Operators top up an air lubricator's oil bowl through this plug while the line stays at up to 20 bar. The air feed to the bowl throttles itself once the bowl is open, but what is inside must escape before the plug comes free.

- Hole in the body's top face (datum): tapped M12×1.5 from 2 to 21.5 deep, with 24 of free depth.
- Seal: 12×1.5 O-ring in a face recess 15.5 wide, 1.15 deep.
- Worked by oily fingers, no tool.
- A dome guard beside it leaves 10 of radius round the plug's axis.
- Mineral oil VG 32, 0–80 °C.
- Quantity: 8,000 a year.

Safety sets the thread's length. Two 2.6 mm holes through the hollow shank, 3.7 mm under the head, stay below the seal when the plug is tight. After two turns, 3 mm, their tops rise past the body's face and vent the bowl. The shank is 16.5 mm long, so about seven turns of thread still hold at that point.

At 20 bar the seal area of 15.5 mm gives 377 N. The shank's weakest section, through the vents, has about 38 mm², or 10 MPa, which glass-filled nylon carries in warm oil.

The head is 19 mm across, inside the 10 mm radius allowed, with 16 flutes for grip. A ring-shaped pocket from above and a tapered core from below keep the walls even. The core also joins the vents to the bowl. Two mould jaws form thread and vents together.

The model, in build123d:

```python
"""Fill plug."""

from math import radians, tan
from build123d import *

UP = (0, 0, 1)
DOWN = (0, 0, -1)
CUT = Mode.SUBTRACT


def facing(at, way):
    """A plane that looks along a way; its x is the product's x, or level and toward y where the way has a share of x."""
    return Plane(at, x_dir=(-way[1] / way[0], 1, 0) if way[0] else (1, 0, 0), z_dir=way)


def turned(profile, mode=Mode.ADD, at=(0, 0, 0), way=UP):
    """Revolves a profile of (radius, height)."""
    axis = facing(at, way)
    with BuildSketch(Plane(at, x_dir=axis.x_dir, z_dir=-axis.y_dir)) as section:
        Polygon(*profile, align=None)
    return revolve(section.sketch, Axis(at, way), mode=mode)


def solid(profile):
    """A profile closed along its axis."""
    return [(0, profile[0][1]), *profile, (0, profile[-1][1])]


def peg(at, way, d, length, draft=1, mode=Mode.ADD):
    """A round boss or core that narrows along its way."""
    return turned(solid([(d / 2, 0), (d / 2 - length * tan(radians(draft)), length)]), mode, at, way)


def around(feature, count, mode=Mode.ADD, start=0):
    add([Rot(Z=start + 360 * k / count) * feature for k in range(count)], mode=mode)


def flutes(count, r, d, z0, z1, draft=0):
    """Round grip grooves on a circle of radius r."""
    around(peg((r, 0, z1), DOWN, d, z1 - z0, draft, Mode.PRIVATE), count, CUT)


PLUG_R, PLUG_L = 9.5, 16.5  # head; length of its M12 x 1.5


def plug_core(mode):
    return peg((0, 0, -PLUG_L), UP, 7, PLUG_L + 7, 1, mode)


with BuildPart() as plug:
    turned(solid([(5.2, -PLUG_L), (6, 0.8 - PLUG_L), (6, 0), (PLUG_R, 0), (PLUG_R - 0.2, 9), (8.5, 9.8), (7.1, 9.8), (6.9, 3), (5.6, 3), (5.4, 9.2)]))
    flutes(16, PLUG_R + 0.4, 2.6, 1, 10, 1)
    plug_core(CUT)
    for s in (-1, 1):
        peg((s * 6.5, 0, -3.7), (-s, 0, 0), 2.6, 4, 1, CUT)

result = plug.part
```
